- An idler that passes drive from a peeler's crank wheel to a pinion, round a right-angled corner.
- Datum: its own axis, at the frame's flat underside; depths run away from the frame.
- Runs on a fixed stud of 7.94 mm, with 11 mm between the frame and the stud's head.
- Crank wheel: 44 teeth, module 2.25, tip radius 52.2 mm. Its axis is square to this one, 47 mm on the frame's side; its teeth lie 46.5 to 52.5 mm out and dip to 5.2 mm depth.
- Pinion: 11 teeth, module 2.5, profile shift +0.2, parallel axis 61 mm away, at 1.8 to 8.3 mm depth.
- Tooth load up to 31 N. The corner mesh may be loose.
- Open to juice, hand-oiled, and in full view.
- Yearly need: 4,000.

As an idler its tooth count doesn't change the ratio, so the count only has to fit the space. With the pinion's module, 38 teeth give 2.5 × 49 / 2 = 61.25 mm, and a profile shift of -0.3 brings that to the 61 mm asked. The tips then reach 49.25 mm and overlap the crank wheel's teeth by 2.75 mm.

Crossed spur teeth would touch on an edge. I mill 60° valleys between the teeth, falling outward, so that each tooth top becomes a gable and the crank wheel's flank bears on a face.

The wheel is sand cast in grey iron, parted at its mid plane, then bored and hobbed. Six heart-shaped spokes, 5 mm thick, suit a wheel on show and save mass. The corner mesh pushes the rim down on one side, so a bead 4 mm deep stiffens it from below. The hub is 10.7 mm long, which leaves 0.3 mm of end play on the stud.

The part in CadQuery (millimetres):

```python
"""Lower wheel. Its mid plane is z = 0, at 4.5 mm depth from the frame's underside, and +z points to the frame.

BEAM_Z (the frame's underside) and LOWER_Z (the mid plane) are heights from the outer face of the stud's head.
"""

from math import acos, cos, pi, radians, sin, sqrt, tan
import cadquery as cq

FLOAT = 0.3  # at a thrust face, before it is coated


class Gear:
    def __init__(self, module, teeth, face, bore, shift=0, backlash=0):
        self.module, self.teeth, self.face = module, teeth, face
        self.bore, self.shift, self.backlash = bore, shift, backlash


PRESSURE_ANGLE, V_FLANK = 20, 30  # the gables have the flanks of a stock V cutter
LOWER_WHEEL = Gear(2.5, 38, 7, 8, -0.3, 0.4)
GABLE_R, GABLE_Z, GABLE_SLOPE = 46, -2.2, 25  # where the valley between two gables starts, and how it falls outward
BEAM_Z = 13.5
HEARTS, BAND_W, NECK_W, SPOKE_T, RIM_W, WHEEL_HUB_D = 6, 3.6, 8, 5, 9.5, 16
BEAD_W, BEAD_H = 3.5, 4  # stiffens the lower wheel's rim from below
HEART = [(10, 0), (11.5, 3), (24.5, 10.3), (33, 4), (31.2, 0)]  # half an opening, in a rim of radius HEART_RIM
HEART_RIM = 40
LOWER_Z = 9
STUD_HEAD_H = 2.5
LOWER_HUB = (LOWER_Z - STUD_HEAD_H - FLOAT / 2, BEAM_Z - LOWER_Z - FLOAT / 2)


def polar(r, angle):
    return r * cos(angle), r * sin(angle)


def tip_radius(gear):
    return gear.module * (gear.teeth / 2 + 1 + gear.shift)


def gear_outline(gear):
    """Involute teeth, the first on +x."""
    pitch_r, pressure, tip_r = gear.module * gear.teeth / 2, radians(PRESSURE_ANGLE), tip_radius(gear)
    base_r, root_r = pitch_r * cos(pressure), tip_r - 2.25 * gear.module
    thick = gear.module * (pi / 2 + 2 * gear.shift * tan(pressure)) - gear.backlash
    foot_r = max(base_r, root_r + 0.3)
    radii = [root_r, foot_r, (2 * foot_r + tip_r) / 3, tip_r]

    def flank(r):
        """Half the angle that a tooth fills at radius r."""
        roll = acos(min(base_r / r, 1))
        return thick / 2 / pitch_r + tan(pressure) - pressure - tan(roll) + roll

    outline = cq.Workplane("XY").moveTo(*polar(root_r, -pi / gear.teeth))
    for i in range(gear.teeth):
        middle = 2 * pi * i / gear.teeth
        rise = [polar(r, middle - flank(r)) for r in radii]
        fall = [polar(r, middle + flank(r)) for r in radii]
        outline = (
            outline.lineTo(*rise[0])
            .lineTo(*rise[1])
            .threePointArc(rise[2], rise[3])
            .lineTo(*fall[3])
            .threePointArc(fall[2], fall[1])
            .lineTo(*fall[0])
            .lineTo(*polar(root_r, middle + pi / gear.teeth))
        )
    return outline.close()


def turned(outline):
    """A body of revolution about z, from its (radius, z) outline."""
    return cq.Workplane("XZ").polyline(outline).close().revolve(360, (0, 0, 0), (0, 1, 0))


def around(body, angle):
    return body.rotate((0, 0, 0), (0, 0, 1), angle)


def heart_arcs(rim_r):
    """The nose of a heart on +x, then the flank, the lobe and the notch of its upper half."""
    points = [cq.Vector(x, y) * (rim_r / HEART_RIM) for x, y in HEART]
    arcs = [cq.Edge.makeThreePointArc(cq.Vector(points[1].x, -points[1].y), points[0], points[1])]
    for a, b in zip(points[1:], points[2:]):
        arcs.append(cq.Edge.makeTangentArc(a, arcs[-1].tangentAt(1), b))
    return arcs


def window_outline(rim_r, lobe, corner=1.2):
    """The window between two hearts, on +x, with rounded corners."""
    half, edge = pi / HEARTS, NECK_W / 2
    centre, band_r = lobe.arcCenter(), lobe.radius() + BAND_W
    along = centre.x * cos(half) + centre.y * sin(half)
    across = centre.y * cos(half) - centre.x * sin(half)

    # centres of the corners: between the bands, at the neck, and at the rim
    inner = cq.Vector(*polar(along + sqrt((band_r + corner) ** 2 - across ** 2), half))
    foot = cq.Vector(centre.x + sqrt((band_r + corner) ** 2 - (edge + corner - centre.y) ** 2), edge + corner)
    outer = cq.Vector(sqrt((rim_r - corner) ** 2 - (edge + corner) ** 2), edge + corner)

    ends = [
        cq.Vector(foot.x, edge),
        cq.Vector(outer.x, edge),
        outer.normalized() * rim_r,
        centre + (inner - centre).normalized() * band_r,
        centre + (foot - centre).normalized() * band_r,
    ]
    low = [(p.x * cos(half) + p.y * sin(half), p.y * cos(half) - p.x * sin(half)) for p in ends]
    high = [(x, -y) for x, y in low]
    return (
        cq.Workplane("XY")
        .moveTo(*low[0])
        .lineTo(*low[1])
        .tangentArcPoint(low[2], relative=False)
        .tangentArcPoint(high[2], relative=False)
        .tangentArcPoint(high[1], relative=False)
        .lineTo(*high[0])
        .tangentArcPoint(high[4], relative=False)
        .tangentArcPoint(high[3], relative=False)
        .tangentArcPoint(low[3], relative=False)
        .tangentArcPoint(low[4], relative=False)
        .tangentArcPoint(low[0], relative=False)
        .close()
    )


def spokes(rim_r, first_heart):
    """A disc on six heart-shaped spokes, with its middle at z = 0."""
    arcs = heart_arcs(rim_r)
    heart = cq.Wire.assembleEdges(arcs + [arc.mirror("XZ") for arc in arcs[1:]])
    opening = cq.Workplane("XY").newObject([heart]).toPending().extrude(SPOKE_T)
    window = window_outline(rim_r, arcs[2]).extrude(SPOKE_T)

    plate = cq.Workplane("XY").circle(rim_r + 2.5).extrude(SPOKE_T)
    for i in range(HEARTS):
        plate = plate.cut(around(opening, i * 360 / HEARTS)).cut(around(window, (i + 0.5) * 360 / HEARTS))
    plate = plate.faces("|Z").edges().filter(lambda e: e.Length() < 4 * rim_r).fillet(1.4)
    return around(plate, first_heart).translate((0, 0, -SPOKE_T / 2))


def wheel(gear, hub, first_heart):
    """A rim on six heart-shaped spokes, parted at z = 0."""
    rim_r = tip_radius(gear) - RIM_W
    teeth = (
        gear_outline(gear)
        .extrude(gear.face)
        .cut(cq.Workplane("XY").circle(rim_r + 1.6).extrude(gear.face))
        .translate((0, 0, -gear.face / 2))
    )
    boss = turned([(0, -hub[0]), (WHEEL_HUB_D / 2 - 0.2, -hub[0]), (WHEEL_HUB_D / 2, 0), (WHEEL_HUB_D / 2 - 0.3, hub[1]), (0, hub[1])])
    return spokes(rim_r, first_heart).union(teeth).union(boss)


def lower_casting():
    r, z = tip_radius(LOWER_WHEEL) - RIM_W, -LOWER_WHEEL.face / 2 - BEAD_H
    bead = turned([(r + 0.1, 0), (r + BEAD_W + 0.3, 0), (r + BEAD_W, z), (r + 0.4, z)])
    return wheel(LOWER_WHEEL, LOWER_HUB, -10).union(bead)


def gable_valley(height=10):
    """Falls outward along +x, and ends in a scallop on the rim."""
    r = height * tan(radians(V_FLANK))
    back = r * tan(radians(V_FLANK)) * tan(radians(GABLE_SLOPE))
    side = sqrt(r ** 2 - back ** 2)
    section = cq.Wire.makePolygon(
        [cq.Vector(0, 0, 0), cq.Vector(-back, side, height), cq.Vector(-back, -side, height)], close=True
    )
    fall = cq.Vector(1, 0, -tan(radians(GABLE_SLOPE))).normalized() * 7
    groove = cq.Workplane(obj=cq.Solid.extrudeLinear(section, [], fall))
    return turned([(0, 0), (r, height), (0, height)]).union(groove).translate((GABLE_R, 0, GABLE_Z))


piece = lower_casting().faces(">Z").workplane(origin=(0, 0, 0)).hole(LOWER_WHEEL.bore)
valley = gable_valley()
valleys = [around(valley, (i + 0.5) * 360 / LOWER_WHEEL.teeth).val() for i in range(LOWER_WHEEL.teeth)]

result = cq.Workplane(obj=piece.val().cut(*valleys).clean())
```
